Closing the near side of a robot's elbow is the task here, 500 times a year. The arm's ear has a machined face 169 mm across, a 100 H7 bore and four M6 threads on a 140 circle. Inside, a tapered bearing's outer ring lies 15 mm below the face, with a 1 mm peelable shim on it. At peak load the bearing pushes outward with about 13 kN, and this part must hold it there. A shaft head 72 mm across turns in the middle and rises to 9 mm below the face. Coal dust must stay out and grease in.

With 13 kN outward, each of the four screws takes a little over 3 kN, which M6 bears easily. Aluminium 6061-T6 is strong enough and needs no die at this quantity, so the cap is turned and then milled round its edge.

A 14 mm spigot of 99.95 mm fits the bore and presses on the shim, whose thickness sets the bearing's preload. It is hollowed to 90 mm, 9 mm clear of the turning shaft head all round, and the remaining 5 mm ring carries only about 9 MPa. The closed floor is 8 mm thick.

The main disc is 150 mm across, which alone would cut into the screw heads' seats at radius 70. Four lobes of 10 mm radius carry the screws, and 6 mm fillets blend them in. The cap stays within the ear's machined face. It has no groove for a seal, so a thin film of flange sealant between the two faces must keep the dust out and the grease in.

CAD program (OpenSCAD, mm):

```openscad
/* Elbow cap. */

$fn = 96;
eps = 0.01;

ELBOW_BEARING = [65, 100, 23, 17.5];
SHIM = 1;        // laminated, and peeled at assembly to set the preload
CUP_DEPTH = 15;
EDGE = 0.5;      // chamfer of the spigot's corners

SPIGOT_PLAY = -0.05;
CAP_THICK = 8;
CAP_SPIGOT = CUP_DEPTH - SHIM;
SPIGOT_D = ELBOW_BEARING[1] + SPIGOT_PLAY;
SPIGOT_BORE = 90;
ELBOW_CAP_D = 150;
CAP_LOBE = 10;
LOBE_FILLET = 6;

// M6 screws, heads sunk into the cap
SCREW_HOLE = 6.6;
SCREW_HEAD = 11;
SCREW_SUNK = 4;

function polar(radius, angle) = [radius * cos(angle), radius * sin(angle)];

function bolt_circle(count, diameter, start = 0) =
    [for (k = [0 : count - 1]) polar(diameter / 2, start + k * 360 / count)];

ELBOW_CAP_BOLTS = bolt_circle(4, 140, 45);

module elbow_cap_outline() {
    // rounds the inner corners between the disc and its lobes
    offset(r = -LOBE_FILLET) offset(delta = LOBE_FILLET) {
        circle(d = ELBOW_CAP_D, $fn = 288);
        for (p = ELBOW_CAP_BOLTS)
            translate(p) circle(CAP_LOBE);
    }
}

module spigot() {
    outer = SPIGOT_D / 2;
    inner = SPIGOT_BORE / 2;
    rotate_extrude($fn = 192)
        polygon([
            [inner + EDGE, -CAP_SPIGOT],
            [outer - EDGE, -CAP_SPIGOT],
            [outer, -CAP_SPIGOT + EDGE],
            [outer, 1],
            [inner, 1],
            [inner, -CAP_SPIGOT + EDGE]
        ]);
}

module screw_hole() {
    translate([0, 0, -eps])
        cylinder(d = SCREW_HOLE, h = CAP_THICK + 2 * eps);
    translate([0, 0, CAP_THICK - SCREW_SUNK])
        cylinder(d = SCREW_HEAD, h = SCREW_SUNK + 1);
}

difference() {
    union() {
        linear_extrude(CAP_THICK) elbow_cap_outline();
        spigot();
    }
    for (p = ELBOW_CAP_BOLTS)
        translate(p) screw_hole();
}
```
